Design the outward half of a walking toy dog's right front leg, paw included. It meets the inner half on a flat plane 39 mm from the dog's middle; the shared outline is yours to draw. Take the shoulder axis as datum: the sole lies 47 mm below it. Two 2.6 mm tapping screws come through the inner half, 4 mm behind and 31.5 mm below the axis, and 7 mm ahead and 11.5 mm below it. They reach 6.6 mm past the plane, and round each the inner half has a collar, 5.4 mm in bore, that stands 0.8 mm proud. On the shoulder axis its socket for the leg's lever, 12 mm across, stands 3.85 mm past the plane, and the lever's end 5.7 mm; leave them room.

The leg swings 12° each way and rises and falls 2.5 mm from mid lift, and moves as far ahead and back, in a recess of the body, which at shoulder height leaves 18 mm above the axis, 30 mm ahead and 21 mm behind. A child may push the paw with 25 N. No fastener may show. Yearly need: 100,000.

This is the face of the leg that the buyer sees, so it is a smooth ABS shell with nothing through it. The wall is 1.6 mm, and the form rises like a cushion from the parting plane, which gives every outer face draft.

Limb, paw and toes are three domes joined with 3 mm fillets. The limb stands about 13 mm out from the plane. Its top is 13.5 mm above the shoulder, which leaves 4.5 mm in the recess at mid lift and 2 mm at the top of the stroke. The sole is flat but for its draft.

Two bosses, 5.2 mm across at the plane, enter the inner half's collars and so line up the two rims. Their 2.1 mm pilot holes are blind and stop 1.5 mm short of the limb's surface, so no screw shows. The gate is at the top of the rim, where the body hides it.

The part in FreeCAD (millimetres):

```python
"""Front leg outer right.

x runs to the tail, y up from the sole, and the shell lies toward minus z from the parting plane. The shoulder axis is at (1.5, 47)."""

import FreeCAD as App
import Part
from FreeCAD import Vector
import math

WALL = 1.6
DRAFT = 0.7
PILOT_D = 2.1
BOSS_D = 5.2
CONTOURS = 16
PAW_BLEND = 3
FRONT_LEG = dict(
    rim=[(1, 60.5), (-12, 55.5), (-17.8, 42), (-15, 28.5), (-10.5, 18), (-9, 7), (-3, -1.3), (8, -0.8), (13.8, 10), (15.3, 24), (19.5, 41), (14.5, 55)],
    crown=(1, 36), outer=13, ankle=(2, 14), screws=[(5.5, 15.5), (-5.5, 35.5)],
    pad=[(-20.3, 7), (-17.5, 0), (-8, -2), (4, -1.6), (10, 4), (5, 11.5), (-6.5, 16), (-16.5, 14.3)], pad_crown=(-8, 7),
    toe=[(-22.7, 7.5), (-19.5, -0.3), (-9, -1.2), (0, 1), (2.5, 9), (-2.5, 16.5), (-10.5, 19), (-19, 15.8)], toe_crown=(-11, 9))
PAD_HALF, TOE_HALF = 13.8, 8.4


def cosd(angle):
    return math.cos(math.radians(angle))


def tand(angle):
    return math.tan(math.radians(angle))


def smooth(points):
    curve = Part.BSplineCurve()
    curve.interpolate(Points=[Vector(x, y, 0) for x, y in points], PeriodicFlag=True)
    return curve.toShape()


def peg(at, d, z0, z1, draft=DRAFT):
    """A round peg or hole of diameter d at z0; it narrows toward z1 by the draft."""
    length = z1 - z0
    return Part.makeCone(d / 2, d / 2 - length * tand(draft), length, Vector(at[0], at[1], z0))


class Dome:
    """A sculpted half body on the XY plane, lofted through contours from its rim to its crown.

    It rises as a cushion does, so that every face has draft; "full" squares its shoulders, and swellings raise or sink it locally."""

    def __init__(self, rim, crown, height, full=0.3, swellings=(), around=40):
        line = smooth(rim)
        spots = [line.valueAt(line.getParameterByLength(line.Length * k / around)) for k in range(around)]
        self.rim = [(p.x, p.y) for p in spots]
        self.crown, self.height, self.full = crown, height, full
        self.swellings = swellings
        self.deepest = self.inset(*crown)

    def inset(self, x, y):
        """How far a point lies inside the rim, as a smooth mean over all directions."""
        rays, total = [(a - x, b - y) for a, b in self.rim], 0
        for (ax, ay), (bx, by) in zip(rays, rays[1:] + rays[:1]):
            angle, a, b = math.atan2(ax * by - ay * bx, ax * bx + ay * by), 1 / math.hypot(ax, ay), 1 / math.hypot(bx, by)
            total += angle * (a * a + ((a + b) / math.cos(angle / 2)) ** 2 + b * b) / 6
        return math.sqrt(math.tau / abs(total))

    def rise(self, x, y):
        filled = (1 - math.exp(-self.full * self.inset(x, y) / self.deepest)) / (1 - math.exp(-self.full))
        lean = tand(2.6) * self.height / self.deepest * self.full / (1 - math.exp(-self.full))
        height = self.height + sum(h * math.exp(-(((x - a) / ra) ** 2) - ((y - b) / rb) ** 2) for a, b, ra, rb, h in self.swellings)
        return height * (math.sqrt(filled + lean**2) - lean) / (math.hypot(1, lean) - lean)

    def contour(self, angle):
        spots = [[c + (v - c) * cosd(angle) for v, c in zip(p, self.crown)] for p in self.rim]
        return [Vector(x, y, self.rise(x, y) if angle else 0) for x, y in spots]

    def rings(self, wall=0):
        """The contours, moved in by the wall. The last is a tiny flat at the crown."""
        x, y = self.crown
        top = Vector(x, y, self.rise(x, y))
        up = Vector(top.z - self.rise(x + 0.1, y), top.z - self.rise(x, y + 0.1), 0.1).normalize()
        rings = []
        for k in range(CONTOURS):
            angle = 88 * k / (CONTOURS - 1)
            ring = self.contour(angle)
            if k == CONTOURS - 1:
                ring = [p - up * ((p - top).dot(up) + wall) for p in ring]
            elif wall:
                slopes = [b - a for a, b in zip(self.contour(max(angle - 3, 0)), self.contour(angle + 3))]
                normals = [(b - a).cross(s).normalize() for a, b, s in zip(ring[-1:] + ring, ring[1:] + ring[:1], slopes)]
                inward = -wall * math.copysign(1 if k else 0.94, sum(n.z for n in normals))
                ring = [p + Vector(n.x, n.y, n.z if k else 0) * inward for p, n in zip(ring, normals)]
            rings.append(ring)
        return rings

    def solid(self, wall=0):
        return lofted(self.rings(wall))


def on_rim(face):
    return isinstance(face.Surface, Part.Plane) and abs(face.CenterOfMass.z) < 1e-5


def levelled(form):
    """The form with a single face on the XY plane."""
    edges = [edge for face in form.Faces if on_rim(face) for edge in face.Edges]
    outline = [edge for edge in edges if sum(edge.isSame(other) for other in edges) == 1]
    chain = [outline.pop()]
    while outline:
        ends = chain[-1].Vertexes
        k = next(k for k, edge in enumerate(outline) if any(v.isSame(end) for v in edge.Vertexes for end in ends))
        chain.append(outline.pop(k))
    base = Part.Face(Part.Wire(chain))
    if base.normalAt(0, 0).z > 0:
        base.reverse()
    return Part.makeSolid(Part.Shell([face for face in form.Faces if not on_rim(face)] + [base]))


def hollowed(form, room):
    """A half shell: the form less the room inside it. Both stand on the XY plane, where the rim joins them."""
    room.reverse()
    inner = [face for face in room.Faces if on_rim(face)]
    rim = [piece for face in form.Faces if on_rim(face) for piece in face.cut(inner).Faces]
    shell = Part.Shell([face for shape in (form, room) for face in shape.Faces if not on_rim(face)] + rim)
    shell.sewShape()
    return Part.makeSolid(shell)


def creases(form):
    """The edges in which two sculpted faces meet at an angle."""
    sculpted = [face for face in form.Faces if isinstance(face.Surface, Part.BSplineSurface)]
    found = []
    for edge in form.Edges:
        sides = [face for face in sculpted if any(edge.isSame(other) for other in face.Edges)]
        if len(sides) == 2:
            middle = edge.valueAt((edge.FirstParameter + edge.LastParameter) / 2)
            a, b = (face.normalAt(*face.Surface.parameter(middle)) for face in sides)
            if a.getAngle(b) > math.radians(1):
                found.append(edge)
    return found


def lofted(rings):
    wires = []
    for ring in rings:
        curve = Part.BSplineCurve()
        curve.interpolate(Points=ring, PeriodicFlag=True, Parameters=[float(k) for k in range(len(ring) + 1)])
        wires.append(Part.Wire([curve.toShape()]))
    return Part.makeLoft(wires, True, False, False, 8)


def pilot(at, z0, z1):
    """The hole in which a screw cuts its thread, from its mouth."""
    return peg(at, PILOT_D, z0, z1)


def leg_domes(size):
    limb = Dome(size["rim"], size["crown"], size["outer"], 0.3, [(*size["ankle"], 14, 12, -1)], around=44)
    return limb, Dome(size["pad"], size["pad_crown"], PAD_HALF, 1.4, around=28), Dome(size["toe"], size["toe_crown"], TOE_HALF, 0.6, around=28)


def leg_form(domes, wall=0):
    """Half a leg with its paw and toes, on a flat sole."""
    limb, pad, toe = (dome.solid(wall) for dome in domes)
    below = Part.makeBox(140, 10, 30, Vector(-40, -10, -5))
    below.rotate(Vector(0, 0, 0), Vector(1, 0, 0), -DRAFT)
    below.translate(Vector(0, wall, 0))
    form = limb.fuse(pad).fuse(toe).cut(below)
    if not wall:
        form = levelled(form)
        form = form.makeFillet(PAW_BLEND, creases(form))
    return form


def leg_outer(size):
    domes = leg_domes(size)
    room = leg_form(domes, WALL).cut([peg(at, BOSS_D, -1, 20, -DRAFT) for at in size["screws"]])
    shell = hollowed(leg_form(domes), room)
    return shell.cut([pilot(at, 0, domes[0].rise(*at) - 1.5) for at in size["screws"]])


part = leg_outer(FRONT_LEG)

result = part.mirror(Vector(0, 0, 0), Vector(0, 0, 1))
Part.show(result)
```
